Under the 2 mm galvanised deck of a vacuum cabinet, one of these runs from left to right beneath each of the chamber's two feet, so that a push on the chamber's door doesn't rock it. Measured from the cabinet's middle, the deck rests on angles whose inner edges are at ±245 mm; each foot's M5 screws enter nuts at -240 and +10 mm, on the part's centre line, and the nuts' bodies, 8.7 mm across, stand 2 mm below the deck. At the rear foot another nut's rim comes within 22 mm of that line, and a generator leaves 23.8 mm of height below the deck; the chamber weighs about 20 kg by estimate, so each screw presses with 49 N, and 200 parts a year are needed in a dry interior.

A chamber foot presses almost in the middle of a 490 mm span, where 2 mm sheet alone would give. I fold a channel from the same 2 mm galvanised steel as the deck, 40 mm wide and 20 deep, and spot weld its back to the deck. Its flanges point down, which leaves the back open to the welding electrodes.

The channel's second moment of area is about 5,600 mm⁴; a flat strip of the same width and thickness has 27. With 49 N in the middle it sinks 49 × 490³ / (48 × 210,000 × 5,600) = 0.1 mm, without counting the deck's help.

The 20 mm depth leaves 3.8 mm above the generator, and the 40 mm width passes the neighbouring nut by 2 mm. At 466 mm long, the channel ends just short of the nut at -240 mm. The other nut lies within its length, so a 12 mm hole clears it; without that hole the back couldn't lie flat on the deck.

The part in CadQuery (millimetres):

```python
"""Deck stiffener."""

import cadquery as cq

DECK_T = 2
STIFFENER_L, STIFFENER_W, STIFFENER_H, NUT_ROOM = 466, 40, 20, 12  # under the chamber's feet, so that a push on the door does not rock it
CHAMBER_X = -115
SADDLE_SCREW_X = 125


def make_deck_stiffener():
    """A channel whose back, on z = 0, lies under the deck."""
    inside = (
        cq.Workplane("XY", origin=(0, 0, -STIFFENER_H))
        .box(STIFFENER_L, STIFFENER_W - 2 * DECK_T, STIFFENER_H - DECK_T, centered=(True, True, False))
        .edges("|X and >Z")
        .fillet(DECK_T)
    )
    return (
        cq.Workplane("XY", origin=(0, 0, -STIFFENER_H))
        .box(STIFFENER_L, STIFFENER_W, STIFFENER_H, centered=(True, True, False))
        .edges("|X and >Z")
        .fillet(2 * DECK_T)
        .cut(inside)
        .faces(">Z")
        .workplane(origin=(CHAMBER_X + SADDLE_SCREW_X, 0, 0))
        .hole(NUT_ROOM)
    )


result = make_deck_stiffener()
```
